On a surgical robot's instrument slide, this part carries four small gear motors and receives the sterile adapter.
1. It stands on a flat deck 52 mm wide; heights are from there. It must be held from the front, and lie within 200 mm of length.
2. Four right-angle motors drive discs on a 27 x 19 mm rectangle. Their faces lie at 31 mm, their heads are 17 mm square with corners rounded to 3 mm, and their bodies, 16 mm in diameter, lie lengthwise, two each way, and end 66 mm from the disc's axis. Each has two M2 threads, at opposite corners of an 11 mm square round that axis, and a 9 mm pilot.
3. A circuit board, 168 x 40 mm with corners rounded to 2 mm, is soldered to the motors, with its upper side at 13.6 mm. Two M3 screws hold it, 28 mm apart across its middle.
4. A contact block, 4 x 11 mm, comes through between the discs.
5. The adapter rests on a face at 35 mm, 46 mm wide. Its two side catches are 40 mm long and hook in 1.5 mm deep, 30 mm up.
6. A flat lead for hand buttons enters at one end, along the deck.
7. It is draped and wiped. 60 a year.

The adapter's face, its catches and the motor seats must agree with one another, so one milled block holds them all: aluminium, 190 x 46 x 35 mm, hollowed from below.

The front wall is 4 mm, from the motor faces at 31 mm to the adapter's face at 35 mm. Eight countersunk M2 screws hold the motors from the front, and their heads lie flush under the adapter. Behind the wall are two pockets, 78 x 37 mm, one for each pair of motors. The rib between them and the narrow ledge round them carry the board, which sits in a wider pocket of 170 x 41 mm. Motors and contacts therefore go in from below, and the board follows and is soldered to them.

Beside the motors the side walls are 4.5 mm thick. That leaves 3 mm behind the 1.5 mm catch grooves. These grooves are 44 mm long over their round ends, and 40.8 mm at full width, so the 40 mm catches have 0.4 mm of play at each end. Grooves 40 mm long would have only 36.8 mm at full width, and the catches would bind at their ends. Four long M3 screws in the end walls pass through to the deck, and a 7 x 4 mm channel lets the buttons' lead in. Outer edges are rounded for the drape, and the part is painted.

CAD program (CadQuery, mm):

```python
"""Tool housing. x points to the front, and the deck lies at x = 61, from which heights count; y runs lengthwise and z across."""

import cadquery as cq

STAGE_X = (56.5, 61)
HOUSING_Y = (95, 285)
HOUSING_FACE = 96
HOUSING_HALF = 23
TOOL_Y = 190
DISC_PITCH = (27, 19)
CONTACTS = (4, 11)
CATCH_X = 91
CATCH_LONG = 40
CATCH_DEEP = 1.5
TOOL_BOARD, TOOL_BOARD_X = (168, 40), 74.6  # the board's size, and the x of its upper side
CLEAR = {2: 2.4, 3: 3.4, 4: 4.5, 5: 5.5, 6: 6.6, 8: 9, 10: 11, 12: 13.5, 16: 17.5}
FRONT = "YZ"  # y, z; its normal is +x


def grid(xs, ys, about=(0, 0)):
    return [(about[0] + x, about[1] + y) for x in xs for y in ys]


def corners(w, h, about=(0, 0)):
    return grid((-w / 2, w / 2), (-h / 2, h / 2), about)


HOUSING_SCREWS = grid((HOUSING_Y[0] + 5, HOUSING_Y[1] - 5), (-12, 12))
TOOL_BOARD_SCREWS, DISCS, TOOL_MOTOR_SCREWS = grid((0,), (-14, 14)), corners(*DISC_PITCH, (TOOL_Y, 0)), ((-5.5, -5.5), (5.5, 5.5))

LEAD_WAY = (7, 4)
TOOL_WALL = HOUSING_FACE - 4


def make_tool_housing():
    x0, (long, wide) = STAGE_X[1], TOOL_BOARD
    deck = cq.Workplane(FRONT, origin=(x0, TOOL_Y, 0))
    ledge = cq.Workplane(FRONT, origin=(TOOL_BOARD_X, TOOL_Y, 0))

    housing = (
        deck.rect(HOUSING_Y[1] - HOUSING_Y[0], 2 * HOUSING_HALF)
        .extrude(HOUSING_FACE - x0)
        .edges("|X")
        .fillet(6)
        .faces(">X")
        .edges()
        .fillet(2)
    )
    housing = housing.cut(deck.rect(long + 2, wide + 1).extrude(TOOL_BOARD_X - x0).edges("|X").fillet(4))

    # the board lies on the ledge and the rib that these leave
    housing = housing.cut(
        ledge.pushPoints([(-43, 0), (43, 0)])
        .rect(78, wide - 3)
        .extrude(TOOL_WALL - TOOL_BOARD_X)
        .edges("|X")
        .fillet(4)
    )
    housing = housing.cut(ledge.pushPoints(TOOL_BOARD_SCREWS).circle(3 / 2).extrude(9))
    housing = housing.cut(
        ledge.slot2D(CONTACTS[1] + 0.4, CONTACTS[0] + 0.4, 90).extrude(HOUSING_FACE - TOOL_BOARD_X)
    )

    way = HOUSING_Y[1] + 1 - TOOL_Y
    housing = housing.cut(deck.center(way / 2, 0).rect(way, LEAD_WAY[0]).extrude(LEAD_WAY[1]))

    # For an ISO 4762 screw
    housing = (
        housing.faces(">X")
        .workplane(origin=(0, 0, 0))
        .pushPoints(HOUSING_SCREWS)
        .cboreHole(CLEAR[3], 6, 4)
    )

    # A hole with a 90 degree lead-in at its mouth, on the inside of the wall
    inside = cq.Workplane(cq.Plane(origin=(TOOL_WALL, 0, 0), xDir=(0, 1, 0), normal=(-1, 0, 0)))
    housing = housing.copyWorkplane(inside).pushPoints(DISCS).cskHole(9, 9 + 2 * 0.3, 90)

    # For an ISO 10642 screw
    housing = (
        housing.faces(">X")
        .workplane(origin=(0, 0, 0))
        .pushPoints([(y + dy, z + dz) for y, z in DISCS for dy, dz in TOOL_MOTOR_SCREWS])
        .cskHole(CLEAR[2], 2.24 * 2, 90)
    )

    for side in (-1, 1):  # the sterile adapter's two catches snap into these, whose round ends lie beyond the catches
        housing = housing.cut(
            cq.Workplane("XY", origin=(CATCH_X, TOOL_Y, side * HOUSING_HALF))
            .slot2D(CATCH_LONG + 4, 3.2, 90)
            .extrude(-side * CATCH_DEEP)
        )
    return housing


result = make_tool_housing()
```
